A tilting camera cradle has two upright side plates joined by a beam at the rear. This part ties them together above the camera. Datum: the tilt axis, midway between the plates.

- Side plates: inner faces 132 mm either side of the datum, 7.94 mm thick, each with a 5.5 mm hole 112 mm behind the tilt axis and 90 mm above it.
- Below, the rolling camera's corners reach 68 mm above the tilt axis.
- Above, a fabric rain cover lies at about 100 mm and may rest on the part.
- Load: 50 N push or pull along its length.
- It must hold the plates parallel.
- Damp. Ten a year.

Between camera and cover there is a 32 mm space, with the hole line at 90 mm. A Ø12.7 round bar fits it with about 16 mm below and 4 mm above, and it has no edges to wear the cloth.

The 50 N load hardly matters: a bar this size, 264 mm long, buckles only above 12 kN. The diameter comes from the ends. Each has an M5 thread, and the ring of metal round it, almost 4 mm wide, is the face that squares the side plate. A thinner bar would give the plate less to sit on.

It is sawn from 6061 bar, faced in a lathe to 264 mm, then drilled and tapped 11 mm deep in a jig. A 16 mm screw through the 7.94 mm plate engages 8 mm. The length sets the distance between the plates, so both ends must be square. It weighs about 90 g.

CAD program (build123d, mm):

```python
"""Cradle rod, along x. The origin is the rod's middle, 112 mm behind the brief's datum and 90 mm above it."""

from dataclasses import dataclass
from build123d import *

X = Vector(1, 0, 0)
SIDES = (-1, 1)
PITCH = {3: 0.5, 4: 0.7, 5: 0.8, 6: 1, 10: 1.5, 6.35: 25.4 / 20, 9.525: 25.4 / 16}


@dataclass(frozen=True)
class Drilling:
    at: Vector
    along: Vector
    d: float
    depth: float
    blind: bool = False
    thread: float = 0
    thread_depth: float = 0
    seat: tuple = (0, 0)  # counterbore: diameter, depth
    reamed: bool = False


def plain(points, along, d, depth, **more):
    return [Drilling(Vector(p), along, d, depth, **more) for p in points]


def tapped(points, along, m, depth, blind=False):
    return plain(points, along, round(m - PITCH[m], 1), depth + 3 * PITCH[m] * blind, blind=blind, thread=m, thread_depth=depth)


CRADLE_IN = 132
ROD_D = 12.7
ROD_HOLES = [h for s in SIDES for h in tapped([(s * CRADLE_IN, 0, 0)], -s * X, 5, 11, True)]


def cylinder(at, along, d, depth, before=0.0):
    return Solid.make_cylinder(d / 2, depth + before, Plane(Vector(at) - along * before, z_dir=along))


def drill(*lists):
    """Cuts holes into the part that is being built."""
    for h in (h for holes in lists for h in holes):
        past = 0 if h.blind else 0.6
        tool = cylinder(h.at, h.along, h.d, h.depth + past, 0.6)
        if h.thread:
            tool += cylinder(h.at, h.along, h.thread, h.thread_depth + past, 0.6)
        if h.seat[0]:
            tool += cylinder(h.at, h.along, *h.seat, 0.6)
        add(tool, mode=Mode.SUBTRACT)


with BuildPart() as piece:
    Cylinder(ROD_D / 2, 2 * CRADLE_IN, rotation=(0, 90, 0))
    drill(ROD_HOLES)

result = piece.part
```
